Bare metal fingers would let a robot's load slip, so each finger gets a pad.

Datum: the fingertip's edge. The finger's gripping face is flat, 22 mm wide, and free for 49 mm from the tip. Two fingers face each other and can close until their bare faces are about 2 mm apart; the pads must meet before that.

Each pad presses with 98 N, and two of them hold 5 kg by friction alone, with the load hanging along the faces. Objects are household things, dry, some with edges. Pads wear, and the technician must be able to replace them on site. Four a robot, 200 a year.

Two pads at 98 N hold 49 N if the friction coefficient is at least 0.25. Rubber gives that on most dry things, so a plain flat sheet is enough, without a pattern.

The pad is 40 x 20 mm. That leaves 1 mm of the finger free on each side, so no edge of rubber stands out to be peeled off. Over 800 mm² the pressure is 0.12 MPa, which thin rubber bears easily. On a thing's edge it is far higher: 98 N on a strip 20 mm long and 1 mm wide make 4.9 MPa. A sharp edge can cut the rubber there, and a cut pad must be replaced.

It is 1.5 mm thick. Two pads make 3 mm, so they meet about 1 mm before the fingers reach the end of their travel, and even a thin sheet is squeezed.

Cut by laser from sheet, it needs no tool, and a new one is quickly made. Corners of 3 mm radius keep it from lifting. It is glued on, and can be scraped off and replaced.

The model, in build123d:

```python
"""Finger pad. z = 0 is the glued face. x runs along the finger; x = 0 is the pad's middle, 21 mm from the fingertip's edge."""

import math
from types import SimpleNamespace as Sizes
from build123d import *

FINGER = Sizes(long=55, high=11, pad=(40, 20, 1.5))
ADD = Mode.ADD
WAYS = {"+X": Vector(1, 0, 0), "-X": Vector(-1, 0, 0), "+Y": Vector(0, 1, 0), "-Y": Vector(0, -1, 0), "+Z": Vector(0, 0, 1), "-Z": Vector(0, 0, -1)}


def tangents(circles):
    """Where a line that runs anticlockwise round circles (x, y, r) leaves each and meets the next; it passes outside one of negative r."""
    runs = []
    for (x0, y0, r0), (x1, y1, r1) in zip(circles, [*circles[1:], circles[0]]):
        a = math.atan2(y1 - y0, x1 - x0) - math.acos((r0 - r1) / math.hypot(x1 - x0, y1 - y0))
        runs.append((Vector(x0 + r0 * math.cos(a), y0 + r0 * math.sin(a)), Vector(x1 + r1 * math.cos(a), y1 + r1 * math.sin(a))))
    return runs


def belt_line(circles):
    runs, edges = tangents(circles), []
    for (a, b), (c, _), (_, _, r) in zip(runs, [*runs[1:], runs[0]], [*circles[1:], circles[0]]):
        edges += [Edge.make_line(a, b), *([Edge.make_tangent_arc(b, b - a, c)] if r else [])]
    return Wire(edges)


def hull(circles, grow=0):
    return Face(belt_line([(x, y, r + grow) for x, y, r in circles]))


def corner_circles(corners):
    """The circles that round the corners (x, y, r) of an anticlockwise polygon."""
    circles = []
    for before, corner, after in zip([corners[-1], *corners], corners, [*corners[1:], corners[0]]):
        p, r = Vector(*corner[:2]), corner[2] if len(corner) > 2 else 0
        a, b = (Vector(*before[:2]) - p).normalized(), (Vector(*after[:2]) - p).normalized()
        centre = p + (a + b).normalized() * r / math.sin(math.radians(a.get_angle(b)) / 2)
        circles.append((centre.X, centre.Y, math.copysign(r, b.cross(a).Z)))
    return circles


def outline(corners, grow=0):
    return hull(corner_circles(corners), grow)


def oblong(a0, a1, b0, b1, r=0):
    return outline([(a0, b0, r), (a1, b0, r), (a1, b1, r), (a0, b1, r)])


def laid(sketch, axis, level):
    return {"Z": Plane.XY.offset(level), "Y": Plane.XZ.offset(-level), "X": Plane.YZ.offset(level)}[axis] * sketch


def slab(sketch, start, end, axis="Z", mode=ADD):
    """Extrudes a sketch along an axis, from one level to another."""
    extrude(laid(sketch, axis, start), amount=end - start, dir=WAYS["+" + axis], mode=mode)


def block(x0, x1, y0, y1, z0, z1, r=0, mode=ADD):
    slab(oblong(x0, x1, y0, y1, r), z0, z1, mode=mode)


with BuildPart() as pad:
    block(-FINGER.pad[0] / 2, FINGER.pad[0] / 2, -FINGER.pad[1] / 2, FINGER.pad[1] / 2, 0, FINGER.pad[2], 3)

result = pad.part
```
